Design the cover for the head of a miniature gripper. It closes the mechanism, bridges the gap between the jaws and keeps two guide rods from sliding out. It must go on without tools and come off for service.

Datum: gripper axis, with z from its base.

- It stands on a flange at z 13.9, flush with a 22 mm disc cut to 12 mm wide.
- Inside is a block, a 20 mm disc cut to 10 mm, up to z 24.9. Its long sides have recesses 0.4 mm deep outward of x ±4.6, ending in ledges at z 21.
- Rods 2 mm across end at x ±9.4, at y ±2.75, z 22.9.
- The jaws, 5 mm wide, slide in along x after the cover is on. They reach from z 18.9 to 26.3; inside x ±3.25 their tops are at 26.0. Held together, they move in by 0.3 mm.
- Top limit z 30.
- The mould must open in one straight pull.
- 5 to 60 °C; 3,000 a year.

A snap fit that must also release suits acetal, and 3,000 a year carries a simple injection mould. The mould parts at the cover's open lower end. A core forms the inside, and tapered tongues of the cavity reach in to form the notches and the room above the barbs, so no slide is needed. Plain faces have 0.5° of draft; the tongues close on the core at 3°.

Walls are about 0.8 mm. The jaw notches are 5.4 mm wide and start at z 18.6, 0.3 mm below the jaws; the wall beside them faces the rod ends. Four barbs grip by 0.3 mm. Their 20° ramps ease the cover on, and their 35° ledges let it pull off again.

The bridge is about 6 mm wide and arches to z 27.2. Its side openings reach 26.45, so the jaws' higher part passes under when they are held together.

The model, in build123d:

```python
"""Cover. Sleeve with a bridge. It stands on the flange and shuts the guide rods in lengthwise."""

from math import radians, tan
from build123d import *

HEAD_D = 22
HEAD_W = 12
HEIGHT = 27.2
FLANGE_TOP = 13.9
WALL_W = 10
WALL_TOP = 24.9
CATCH_Z = 21
JAW_TOP = 26.3
DRAFT = 0.5
SHUT_OFF = 3  # draft where the mould's halves close on each other
COVER_WALL = 0.8
COVER_CORNER_R = 0.8
COVER_EDGE_R = 0.25
RIM_Z = WALL_TOP
COVER_PLAY = 0.15
BRIDGE_W = 6
BRIDGE_FOOT = RIM_Z - 0.4
BRIDGE_EAVES = 25.9
DOOR_TOP = JAW_TOP + COVER_PLAY  # the jaws' higher part passes under it when they are held together
NOTCH_W = 5.4
NOTCH_Z = 18.6
NOTCH_X = 9.9  # where the notch's sides meet the inside
NOTCH_R = 0.3
BARB_GRIP = 0.3
BARB_W = 1.2
BARB_X = 5.3
BARB_LAND = 0.3
BARB_ON = 20  # slope of the ramp, from the axis
BARB_OFF = 35  # slope of the ledge, so that the cover pulls off again


def lean(height, angle):
    """How far a face at that angle leans over that height."""
    return height * tan(radians(angle))


def head_outline(plane, d, width, corner=0):
    """A disc with two sides cut away."""
    with BuildSketch(plane) as outline:
        Circle(d / 2)
        Rectangle(d, width, mode=Mode.INTERSECT)
        if corner:
            fillet([v for v in outline.vertices() if abs(v.Y) > 1], corner)
    return outline.sketch


def cover_room(top):
    """The cover's inside, from the flange up to that height."""
    inside = head_outline(Plane.XY.offset(FLANGE_TOP), HEAD_D - 2 * COVER_WALL, HEAD_W - 2 * COVER_WALL, NOTCH_R)
    with BuildPart() as room:
        extrude(inside, amount=top - FLANGE_TOP, taper=DRAFT)
    return room.part


def between_bridge_sides(wall=0):
    """All that lies between the bridge's two drafted sides, less a wall."""
    with BuildPart() as slab:
        with BuildSketch(Plane.XZ):
            with Locations((0, BRIDGE_FOOT)):
                Trapezoid(BRIDGE_W + 2 * lean(BRIDGE_EAVES - BRIDGE_FOOT, SHUT_OFF) - 2 * wall, BRIDGE_W,
                          90 - SHUT_OFF, align=(Align.CENTER, Align.MIN))
        extrude(amount=HEAD_W, both=True)
    return slab.part


def cover_bridge(wall=0):
    """The arch over the gap between the jaws; with a wall, the hollow in it."""
    half, eaves = (WALL_W if wall else HEAD_W) / 2, BRIDGE_EAVES - wall / 2
    foot_y, eaves_y = (half - lean(z - FLANGE_TOP, DRAFT) for z in (BRIDGE_FOOT, eaves))
    with BuildPart() as bridge:
        with BuildSketch(Plane.YZ):
            with BuildLine():
                Polyline((-eaves_y, eaves), (-foot_y, BRIDGE_FOOT), (foot_y, BRIDGE_FOOT), (eaves_y, eaves))
                ThreePointArc((eaves_y, eaves), (0, HEIGHT - wall), (-eaves_y, eaves))
            make_face()
        extrude(amount=BRIDGE_W, both=True)
        add(between_bridge_sides(wall), mode=Mode.INTERSECT)
        fillet(bridge.edges().filter_by(lambda edge: edge.center().Z > RIM_Z), COVER_EDGE_R)
    return bridge.part


def under_bridge():
    """Room for the block's top, a door each way for the jaws, and the bridge's hollow."""
    with BuildPart() as room:
        add(cover_room(WALL_TOP + COVER_PLAY))
        with BuildSketch(Plane.YZ.offset(BRIDGE_W / 2), Plane.YZ.offset(-BRIDGE_W / 2)) as door:
            with Locations((0, WALL_TOP)):
                Trapezoid(NOTCH_W, DOOR_TOP - WALL_TOP, 90 - DRAFT, align=(Align.CENTER, Align.MIN))
            fillet(door.vertices().group_by(Axis.Y)[-1], NOTCH_R)
        extrude(amount=COVER_WALL + 2 * COVER_EDGE_R, both=True)
        add(between_bridge_sides(), mode=Mode.INTERSECT)
        add(cover_bridge(COVER_WALL))
    return room.part


BARB_TIP = (WALL_W / 2 - BARB_GRIP, CATCH_Z - BARB_GRIP / tan(radians(BARB_OFF)))
BARB_Y = HEAD_W / 2 - COVER_WALL - lean(BARB_TIP[1] - FLANGE_TOP, DRAFT)


def cover_barbs():
    """Four barbs that slope both ways"""
    (tip_y, tip_z), root = BARB_TIP, 2 * BARB_GRIP
    with BuildPart() as barbs:
        with BuildSketch(Plane.YZ.offset(BARB_X), Plane.YZ.offset(-BARB_X)):
            Polygon((tip_y + root, tip_z + root / tan(radians(BARB_OFF))), BARB_TIP, (tip_y, tip_z - BARB_LAND),
                    (tip_y + root, tip_z - BARB_LAND - root / tan(radians(BARB_ON))), align=None)
            mirror(about=Plane.YZ)
        extrude(amount=BARB_W / 2, both=True)
    return barbs.part


def tongue(width, wall, z):
    """Where the mould reaches down the inside of the wall at +Y, from the rim to that height."""
    spread, back = lean(RIM_Z - z, SHUT_OFF), lean(RIM_Z - z, DRAFT)
    with BuildPart() as room:
        with BuildSketch(Plane((0, wall, z))):
            Rectangle(width, BARB_W, align=(Align.CENTER, Align.MAX))
        with BuildSketch(Plane((0, wall + back, RIM_Z))):
            Rectangle(width + 2 * spread, BARB_W + spread + back, align=(Align.CENTER, Align.MAX))
        loft(ruled=True)
    return room.part


def cover_openings():
    """What is open toward the jaw end: the notches for the jaws, and the room over each barb."""
    spread = lean(HEIGHT - NOTCH_Z, DRAFT)
    at_notch, at_barb = tongue(NOTCH_W, NOTCH_X, NOTCH_Z), tongue(BARB_W, BARB_Y, BARB_TIP[1])
    with BuildPart() as openings:
        with BuildSketch(Plane.YZ.offset(HEAD_D / 2), Plane.YZ.offset(-HEAD_D / 2)) as notch:
            Polygon((-NOTCH_W / 2, NOTCH_Z), (NOTCH_W / 2, NOTCH_Z), (NOTCH_W / 2 + spread, HEIGHT),
                    (-NOTCH_W / 2 - spread, HEIGHT), align=None)
            fillet(notch.vertices().group_by(Axis.Y)[0], NOTCH_R)
        extrude(amount=2 * COVER_WALL, both=True)
        with PolarLocations(0, 2, start_angle=90):
            add(at_notch)
        with Locations([Location((x, 0, 0), turn) for x in (BARB_X, -BARB_X) for turn in (0, 180)]):
            add(at_barb)
    return openings.part


def cover_body():
    """The cover's outer shape, solid."""
    outline = head_outline(Plane.XY.offset(FLANGE_TOP), HEAD_D, HEAD_W, COVER_CORNER_R)
    with BuildPart() as body:
        extrude(outline, amount=RIM_Z - FLANGE_TOP, taper=DRAFT)
        fillet(body.edges().group_by(Axis.Z)[-1], COVER_EDGE_R)
        add(cover_bridge())
    return body.part


with BuildPart() as cover:
    add(cover_body())
    for room in (cover_room(RIM_Z), under_bridge(), cover_openings()):
        add(room, mode=Mode.SUBTRACT)
    add(cover_barbs())

result = cover.part
```
